A soft wiper on the end of a rail carriage needs a stiff backing, which also takes the force of the screws so that they do not relax. 400,000 a year.

Lay it out from the rail's centre (x), the carriage's underside (z) and the end cap's outer face (y), in mm.
- End cap: flat face, 42.6 wide and 24.3 high; the backing lies flat on it. Pockets at least 5 across open in this face at x ±16.2, z 4.2 and at x ±12, z 19.4.
- Screws: two M2.5, heads 5 across, at x ±18.5, z 9.2.
- Port: an M6 screw at x 0, z 19.4. Its 90° head is 7 across with a 0.2 straight rim, and must stop on the backing with its top at y 1.2. It is tightened to 0.5 N·m.
- Rail: 20 wide, top at z 12.9. Ball grooves cut away its upper corners: the top is flat out to x ±7.3, and the sides reach up to z 10.5. The wiper's lip needs 2 of free width round it.
- Wiper: moulded over the backing, 3 thick in all, and must not peel off. Nothing of it may come between backing and cap at the screws.
- Coolant mist.

A flat U of 0.6 mm galvanised steel DX51D fits round the rail and resists coolant mist. It is made from strip in a progressive die: pierced, dimpled, then blanked.

The inner edges stand at x ±12.3 and z 15, over 2 mm from the rail, which leaves the lip free to flex. The outer edge is 0.55 mm inside the cap's outline, so the elastomer can cover it. Corners are rounded to 1.5 mm.

Screw holes are 2.7 mm, with 0.9 mm of metal to the edge, 1.5 times the thickness. The port's hole is 6.2 mm: a 90° head 7 mm across meets that rim 0.6 mm below its top, which puts the top at 1.2 mm as asked.

Four dimples, 0.7 mm high and hollow toward the cap, have 2.2 mm holes. The elastomer runs through and forms rivet heads inside them, so it is locked without lifting the plate off the cap.

The model, in CadQuery:

```python
"""Seal core, drawn lying down: y is the height over the carriage's underside (the brief's z), and z runs outward from the end cap's face (the brief's y)."""

import cadquery as cq

RAIL_GAP = 4.6
MID_Z = 9.2
BODY_TOP = 30 - RAIL_GAP
SCREW_X = 18.5
SCREW_HOLE_D = 2.7
CAP_W = 42.6
CAP_H = 24.3
PORT_D = 6
PORT_Z = BODY_TOP - 6
PLAY = 0.1
CORE_T, CORE_INSET, CORE_R, CORE_X, CORE_Z, CORE_BEVEL = 0.6, 0.55, 1.5, 12.3, 15, 2.6  # steel core
KEY_D, DIMPLE_D, DIMPLE_H = 2.2, 3.5, 0.7  # the seal runs through holes in the core's dimples and forms rivet heads behind them
KEYS = [(side * x, z) for side in (1, -1) for x, z in ((16.2, 4.2), (12, 19.4))]  # over the cap's pockets, so that the core lies flat on the cap
SCREWS = [(SCREW_X, MID_Z), (-SCREW_X, MID_Z)]


def core_outline():
    x, top = CAP_W / 2 - CORE_INSET, CAP_H - CORE_INSET
    right = [(CORE_X - CORE_BEVEL, CORE_Z), (CORE_X, CORE_Z - CORE_BEVEL), (CORE_X, CORE_INSET), (x, CORE_INSET), (x, top)]
    return right + [(-x, z) for x, z in reversed(right)]


CORE_HOLES = [(SCREW_HOLE_D, SCREWS), (PORT_D + 2 * PLAY, [(0, PORT_Z)])]


def dimples(z):
    cone = cq.Solid.makeCone(DIMPLE_D / 2 + DIMPLE_H, DIMPLE_D / 2, DIMPLE_H)
    return cq.Workplane("XY", origin=(0, 0, z)).pushPoints(KEYS).eachpoint(lambda loc: cone.moved(loc))


outline = core_outline()
plate = cq.Sketch().polygon(outline + outline[:1]).vertices().fillet(CORE_R).reset()
for d, places in CORE_HOLES:
    plate = plate.push(places).circle(d / 2, mode="s").reset()

core = cq.Workplane("XY").placeSketch(plate).extrude(CORE_T)
core = core.union(dimples(CORE_T)).cut(dimples(0))  # dimples, hollow toward the cap
core = core.cut(cq.Workplane("XY").pushPoints(KEYS).circle(KEY_D / 2).extrude(CORE_T + DIMPLE_H))

result = core
```
